- Turns the drive wheel of a pallet truck about a vertical axis, ±95°.
- Datum: the steering axis and the top face of the slewing bearing it sits on.
- Bearing: outer race 240 mm, with twelve M8 screws on a 217 mm circle, the first at 15°. They also clamp this ring. A fixed hub, 161 mm across, stands inside.
- Pinion: 26 teeth, module 2, 20°, at 156 mm centres, from 1 mm below the face to 17 above. Ratio 5:1.
- A fixed plate lies 19 mm above the face. A 10 mm stop pin, at radius 108.5 and 90°, must reach into its groove.
- An inductive switch over radius 108.5, at −60°, must recognise straight ahead.
- Torque: 200 N m at peak.

A ratio of 5:1 at 156 mm centres means 130 teeth of module 2, 260 mm on the pitch circle. Peak tooth force is 200/0.13 = 1.54 kN. Over 17 mm of contact that is about 103 MPa at the root, so 42CrMo4 at its delivered 30 HRC is enough. It is turned from a rolled ring and hobbed, with no hardening to distort it.

The body stands 16 mm above the bearing, leaving 3 mm to the fixed plate. A 3 mm lip reaches down round the race in a 240.1 mm seat and centres the teeth. The bore is 194 mm, clear of the hub.

The twelve screw heads are sunk 9 mm, since they must pass under the plate. A tight hole for the stop pin lies midway between two screws. A blind 16 mm hole, also between screws, is the mark for straight ahead: the switch loses the metal there.

The part in CadQuery (millimetres):

```python
"""Steering ring."""

import math
import cadquery as cq

CLEAR = {3: 3.4, 4: 4.5, 5: 5.5, 6: 6.6, 8: 9, 10: 11, 16: 17}  # clearance holes
COUNTERBORE, LEAD_IN = {6: 11, 8: 14}, 0.5
MODULE = 2
BACKLASH = 0.1
RING_TEETH = 130
SLEW_OD = 240
SLEW_OUT = 217
SLEW_N = 12
RING_PHASE = 180 / SLEW_N
RING_SEAT = SLEW_OD + 0.1
RING_SINK = 9
RING_T = 16
RING_LIP = 3
RING_BORE = 194
DOWEL_GRIP = 0.03
STOP_D = 10
STOP_AT_RING = (0, SLEW_OUT / 2)
HOME_D, HOME_ANGLE = 16, -60  # the mark in the steering ring for straight ahead
HOME_AT = (SLEW_OUT / 2 * math.cos(math.radians(HOME_ANGLE)), SLEW_OUT / 2 * math.sin(math.radians(HOME_ANGLE)))


def seat(d, mouth, end):
    """The cutter for a blind fitted bore along z, with a lead-in at its mouth."""
    r, step = d / 2, math.copysign(LEAD_IN, end - mouth)
    return (
        cq.Workplane("XZ")
        .polyline([(0, mouth), (r + LEAD_IN, mouth), (r, mouth + step), (r, end), (0, end)])
        .close()
        .revolve(360, (0, 0, 0), (0, 1, 0))
    )


def teeth(count, plane):
    """The outline of an involute spur gear, 20 degrees, with one tooth on +x."""
    pitch, angle = MODULE * count / 2, math.radians(20)
    base, tip, root = pitch * math.cos(angle), pitch + MODULE, pitch - 1.25 * MODULE
    middle = (root + tip) / 2

    def flank(r, side, turn):
        roll = math.acos(base / r)
        a = turn + side * ((math.pi * MODULE / 2 - BACKLASH) / (2 * pitch) + math.tan(angle) - angle - math.tan(roll) + roll)
        return r * math.cos(a), r * math.sin(a)

    outline = plane.moveTo(*flank(root, -1, 0))
    for k in range(count):
        turn = 2 * math.pi * k / count
        if k > 0:
            outline = outline.lineTo(*flank(root, -1, turn))
        outline = (
            outline.threePointArc(flank(middle, -1, turn), flank(tip, -1, turn))
            .lineTo(*flank(tip, 1, turn))
            .threePointArc(flank(middle, 1, turn), flank(root, 1, turn))
        )
    return outline.close()


ring = teeth(RING_TEETH, cq.Workplane("XY", origin=(0, 0, -RING_LIP))).extrude(RING_T + RING_LIP)
ring = ring.cut(seat(RING_SEAT, -RING_LIP, 0))
ring = (
    ring.faces(">Z")
    .workplane(origin=(0, 0, 0))
    .hole(RING_BORE)
    .polarArray(SLEW_OUT / 2, RING_PHASE, 360, SLEW_N)
    .cboreHole(CLEAR[8], COUNTERBORE[8], RING_SINK)
    .pushPoints([HOME_AT])
    .hole(HOME_D, RING_SINK)
    .pushPoints([STOP_AT_RING])
    .hole(STOP_D - DOWEL_GRIP)
)

result = ring
```
